Between the spinning torso of the red robot and its fixed base sits a visible ring. It carries the torso's weight, turns with it and hides the bearing.

Take the top face of the waist bush as z = 0. The bush's flat face reaches from 12.8 to 17.6 mm in diameter. A 12 mm shaft, which turns the torso, rises through it; from z = 0.3 up the shaft has two flats, 10.4 mm apart. The torso's floor rests at z = 7.8. On the base, a fixed cone ends at z = 0 with a rim from 48.6 to 52 mm in diameter, and inside it nothing stands above the bush. The turret below is 66 mm across; stay within that.

In a spin the torso may tilt by 1°, and the ring must not touch the cone. A child may press down on the head with 50 N. Production is 60,000 a year, moulded red like the torso.

Weight has to go straight down from torso to bush, while the visible rim stays clear of the base. So the collar is a flat disc, 1.6 mm thick, with a hub in the middle and a skirt round the edge.

The hub is 16 mm across and stands on the bush. The contact runs from 12.8 to 16 mm in diameter, 72 mm², so 50 N presses with 0.7 MPa. Its bore follows the shaft's flats with 0.05 to 0.12 mm of play a side, as it tapers for the mould, which makes the collar turn with the shaft; the lowest 0.8 mm is round, to clear the shaft where its flats have not begun.

The skirt ends at z = 0.9. At 26 mm radius a tilt of 1° uses 0.45 mm, half the gap. It flares from 52 to 54.6 mm under the torso and has twelve shallow panel grooves. Moulded in red ABS, it draws straight from two mould halves.

The part in CadQuery (millimetres):

```python
"""Red collar. Heights count from the ground: the bush's top face, z = 0 in the brief, lies at z = 85 here."""

import math
import cadquery as cq

wall = 1.6
rib_draft = 0.6  # degrees, on ribs, bosses and bores
corner_r = 0.8
thrust_z = 85  # top of the waist's upper bush
turning_gap = 0.9  # between the base and the collar that spins over it
shaft_d, shaft_flats = 12, 10.4  # the shaft's diameter, and the distance across its flats
collar_top = 92.8


def flatted(d, flats, z0, z1, more, lean=0):
    """A section of the waist shaft with its flats fore and aft, larger by more at z0."""
    base = cq.Workplane("XY", origin=(0, 0, z0))
    flat_sides = base.rect(18, flats + 2 * more).extrude(z1 - z0, taper=lean)
    return base.circle(d / 2 + more).extrude(z1 - z0, taper=lean).intersect(flat_sides)


z = thrust_z + turning_gap
profile = [
    (27.3, collar_top),
    (27.3, collar_top - 1),
    (26, z),
    (24.4, z),
    (24.3, collar_top - wall),
    (8.1, collar_top - wall),
    (8, thrust_z),
    (0, thrust_z),
    (0, collar_top),
]
ring = cq.Workplane("XZ").polyline(profile).close().revolve(360, (0, 0, 0), (0, 1, 0))
ring = (
    ring.edges("%CIRCLE")
    .filter(lambda e: abs(e.Center().z - (collar_top - wall)) < 0.01)
    .fillet(corner_r)
)
ring = ring.edges("%CIRCLE").filter(lambda e: abs(e.radius() - 26) < 0.01).fillet(0.6)

ring = ring.cut(flatted(shaft_d, shaft_flats, thrust_z, collar_top, 0.13, rib_draft))
ring = ring.cut(cq.Workplane("XY", origin=(0, 0, thrust_z)).circle((shaft_d + 0.3) / 2).extrude(0.8))

# panel lines
a, b = (25.9, 0, z - 0.5), (27.25, 0, collar_top - 1.6)
along = cq.Vector(*b) - cq.Vector(*a)
rod = cq.Workplane(cq.Plane(a, (0, 1, 0), along)).circle(0.4).extrude(math.dist(a, b))
for i in range(12):
    ring = ring.cut(rod.rotate((0, 0, 0), (0, 0, 1), 15 + 30 * i))

result = ring
```
